- Holds the fixed axle of a robot's hub-motor wheel and slides up and down with it.
- Datum: axle centre, in the plane of two upright 12 mm guides, 42 mm either side.
- Axle: 15 mm, with level flats 12 mm apart; it ends 18 mm inboard. The turning wheel begins 22 mm outboard.
- A clamp plate 34 x 50 x 5 mm presses on the lower flat, with M6 cap screws 17 mm either side.
- Guide bushes: 14 mm outside, 20 long, flange 20 x 1; two per guide.
- Coil springs, 25 mm outside, stand round the guides, and a 25 mm polyurethane rod stands over the axle. The coils' seats are 29 mm up.
- Stops meet the bush flanges 31 mm below and 40 mm above; travel is 15 down, 10 up.
- Load: 198 N at the tyre, 45 mm outboard, plus shocks; 12 N m about the axle.
- 3,000 a year; damp.

Sliding freely depends on two parallel bores, so this is a block of 6061-T6, 34 x 120 x 44 mm, with both 14 mm H7 bores and the axle's groove milled in one set-up.

The stops fix the height: 15 mm below the axle and 29 above. That puts the bushes' centres 26 mm apart. The tyre's 198 x 45 = 8.9 N m then loads each bush with 171 N. The 12 N m about the axle, and the 141 N of thrust that it gives at the tyre's 85 mm radius, load each lower bush with another 285 N at right angles to that. The thrust, also 45 mm outboard, twists the block between its guides too, and adds 38 N to the 171 N on one lower bush. Together they make 354 N there, or 1.5 MPa, which is still little for a polymer bush.

The axle's upper flat lies on the floor of a 15.2 mm groove. A shallow channel takes the clamp and stops 0.5 mm short of it, so the screws pinch the axle and not the block. At 12 N m the flats see about 13 MPa on average.

The rod sits in a 4 mm deep seat directly over the axle, so its force does not bend the block. The 34 mm width leaves 5 mm to the wheel.

The model, in build123d:

```python
"""Carrier. Its underside is at z = 0; the axle lies in a groove across it, flat against the groove's floor."""

import math
from build123d import *

WHEEL_D = 170
AXLE_D = 15
AXLE_FLATS = 12
AXLE_Z = WHEEL_D / 2
GUIDE_Y = 42
CARRIER = (34, 120, 44)
CARRIER_Z = 70
BUSH_D = 14
CHANNEL_W = 54
CHANNEL_H = 9.5
CLAMP_SCREW_Y = 17
CLAMP_THREAD = 13
CORNER = 5
AXLE_GROOVE = (AXLE_D + 0.2, AXLE_Z + AXLE_FLATS / 2 - CARRIER_Z)
HELPER_D = 25
HELPER_SEAT = 4
HELPER_SEAT_D = HELPER_D - 0.5
ON_FLOOR = (Align.CENTER, Align.CENTER, Align.MIN)
CUT = Mode.SUBTRACT


def tan(degrees):
    return math.tan(math.radians(degrees))


def outline(plane, *corners):
    """A closed outline; a corner with a third number is rounded to that radius."""
    with BuildSketch(plane) as sketch:
        Polygon(*[corner[:2] for corner in corners], align=None)
        for u, v, radius in (corner for corner in corners if len(corner) == 3):
            fillet(sketch.vertices().sort_by_distance((u, v, 0))[0], radius)
    return sketch.sketch


def turned(*corners):
    """The solid that an outline of (r, z) sweeps about z."""
    with BuildPart() as part:
        revolve(outline(Plane.XZ, *corners), Axis.Z)
    return part.part


def tapped_bore(d, pitch, depth):
    """A blind tapped hole down from z = 0, with its core drill three pitches deeper."""
    core, drilled = (d - pitch) / 2, depth + 3 * pitch
    return turned((0, 0), (d / 2, 0), (d / 2, -depth), (core, -depth), (core, -drilled), (0, -drilled - core / tan(59)))


with BuildPart() as carrier:
    with BuildSketch():
        RectangleRounded(*CARRIER[:2], CORNER)
    extrude(amount=CARRIER[2])
    Box(2 * CARRIER[0], CHANNEL_W, CHANNEL_H, align=ON_FLOOR, mode=CUT)
    Box(2 * CARRIER[0], *AXLE_GROOVE, align=ON_FLOOR, mode=CUT)
    with Locations(*[(0, side * GUIDE_Y, CARRIER[2]) for side in (-1, 1)]):
        CounterSinkHole(BUSH_D / 2, BUSH_D / 2 + 0.4, counter_sink_angle=90)
    with Locations(*[Pos(0, side * GUIDE_Y) * Rot(X=180) for side in (-1, 1)]):
        CounterSinkHole(BUSH_D / 2, BUSH_D / 2 + 0.4, counter_sink_angle=90)
    with Locations(*[Pos(0, side * CLAMP_SCREW_Y, CHANNEL_H) * Rot(X=180) for side in (-1, 1)]):
        add(tapped_bore(6, 1, CLAMP_THREAD), mode=CUT)
    with Locations((0, 0, CARRIER[2])):
        Hole(HELPER_SEAT_D / 2, HELPER_SEAT)
    chamfer(carrier.edges(Select.LAST).filter_by(GeomType.CIRCLE).sort_by(Axis.Z)[-1], 0.4)

result = carrier.part
```
